- Task: tell a robot tower that it is near the end of its track, so that it slows to a creep.
- The tower runs at 1 m/s and brakes at 1.5 m/s². The signal must last until it meets the buffer.
- Mounting: the upright side of a fixed track beam, with an 8.2 mm slot along it. Datum is the slot's centreline. The beam reaches 15 mm above and below it.
- Sensor: inductive, 12 mm across, range 6 mm on any metal. It passes 36 mm above the datum, with its tip 6 mm out from the beam's side.
- Above the beam, the tower's runners pass 3 mm behind the plane of that side. Room upward ends at 60 mm.
- Lint, dry air. Four a year.

Braking from 1 m/s takes 1² / (2 x 1.5) = 0.333 m. A 400 mm flag set 8 mm past the buffer point gives 392 mm, which leaves 59 mm for the signal's delay.

It is a flat strip of 3 mm steel, cut by laser and zinc-plated. With the sensor's tip 6 mm from the beam, 3 mm of plate leaves a 3 mm gap, half the sensor's range. The plate is 54 mm high, from 10 mm below the slot to 44 mm above it. The 12 mm sensor covers 30 to 42 mm, so it sees metal over its whole face. Being flat, the plate also stays clear of the runners behind it.

Two 6.6 mm holes, 340 mm apart, lie on the slot's line. The flag can slide along the slot to set the switching point.

CAD program (build123d, mm):

```python
"""Travel flag."""

from build123d import *

CELL = 30
POST = 2 * CELL
CLEAR = {4: 4.5, 5: 5.5, 6: 6.6, 8: 9, 10: 11, 14: 15}
FLAG_W = 54
FLAG_T = 3
FLAG_EDGE = 10
TRAVEL_FLAG_L = 400


def row(count, pitch):
    return [(k - (count - 1) / 2) * pitch for k in range(count)]


def flag_holes(length):
    return [(u, 0) for u in row(2, length - POST)]


length = TRAVEL_FLAG_L
holes = flag_holes(TRAVEL_FLAG_L)

with BuildPart() as flag:
    with BuildSketch():
        with Locations((0, FLAG_W / 2 - FLAG_EDGE)):
            RectangleRounded(length, FLAG_W, 3)
    extrude(amount=FLAG_T)
    with Locations(holes):
        Hole(CLEAR[6] / 2)

result = flag.part
```
